One pin drives both the yoke and the rotary valve of a cryopump's cold head, in dry helium at 72 rpm for 10,000 hours. From the middle of the yoke, which is 12 mm thick, the crank's face lies 7 mm behind, with an 8 mm bore 18 mm deep; a ball bearing of 8 mm bore and 6 mm width, its inner ring 11.5 mm across, is centred in the yoke, and a 6 mm wide slot in the valve's driver lies 7 to 11 mm in front. The bearing takes 200 N and the slot 144 N; 300 pins are needed a year.

The pin overhangs from the crank, so bending at the crank's face decides. With both forces in one direction it is 200 × 7 + 144 × 16 = 3,700 N·mm, or 74 MPa in the 8 mm section. The valve's 2,300 N·mm always bends the pin the same way, but the yoke's 1,400 N·mm changes direction as the crank turns, some 43 million times, so I use heat-treated 42CrMo4.

The pin is turned in steps. A root of 8.02 mm is pressed 16 mm into the crank. An 11 mm collar, 4 mm long, stops against the crank and locates the bearing, and stays within its inner ring. The bearing seat is 8.008 mm for a light press, and a groove in front takes a 6 mm clip. Both seats are ground, because a lathe does not hold such fits reliably.

The 5.95 mm tip reaches 11 mm forward, the full depth of the slot, with 0.05 mm of play.

CAD program (build123d, mm):

```python
"""Crank pin."""

from build123d import *

SLIP = 0.1
RUN = 0.05
EDGE = 0.5
BEARING_FIT = 0.008
PIN_FIT = 0.02
ROLLER = (8, 11.5, 19, 6)
YOKE_T = 12
CRANK_Y = 7
PIN_COLLAR = 11
PIN_ROOT = 16
PIN_TIP = 6
CLIP_GROOVE = 6
CLIP_T = 0.7
DRIVER_T = 4
CENTRE = [(0, 0)]


def boss(d, z0, z1, at=CENTRE, mode=Mode.ADD):
    with Locations(*[(x, y, (z0 + z1) / 2) for x, y in at]):
        Cylinder(d / 2, abs(z1 - z0), mode=mode)


def revolved(section, mode=Mode.ADD):
    revolve(Face(Wire.make_polygon([(d / 2, 0, z) for d, z in section])), Axis.Z, mode=mode)


def groove(inner, outer, z0, z1):
    revolved([(inner, z0), (outer, z0), (outer, z1), (inner, z1)], Mode.SUBTRACT)


def rim(d, z):
    return [e for e in edges().filter_by(GeomType.CIRCLE) if abs(2 * e.radius - d) < 0.01 and (e.arc_center - Vector(0, 0, z)).length < 0.01]


def bevel(d, z, size=EDGE):
    chamfer(rim(d, z), size)


seat, half = ROLLER[0], ROLLER[3] / 2
with BuildPart() as part:
    boss(seat + PIN_FIT, CRANK_Y, CRANK_Y + PIN_ROOT)
    bevel(seat + PIN_FIT, CRANK_Y + PIN_ROOT)
    boss(PIN_COLLAR, half, CRANK_Y)
    boss(seat + BEARING_FIT, -YOKE_T / 2, half)
    groove(CLIP_GROOVE, PIN_COLLAR, -half - CLIP_T - SLIP, -half)
    boss(PIN_TIP - RUN, -CRANK_Y - DRIVER_T, 0)

result = part.part
```
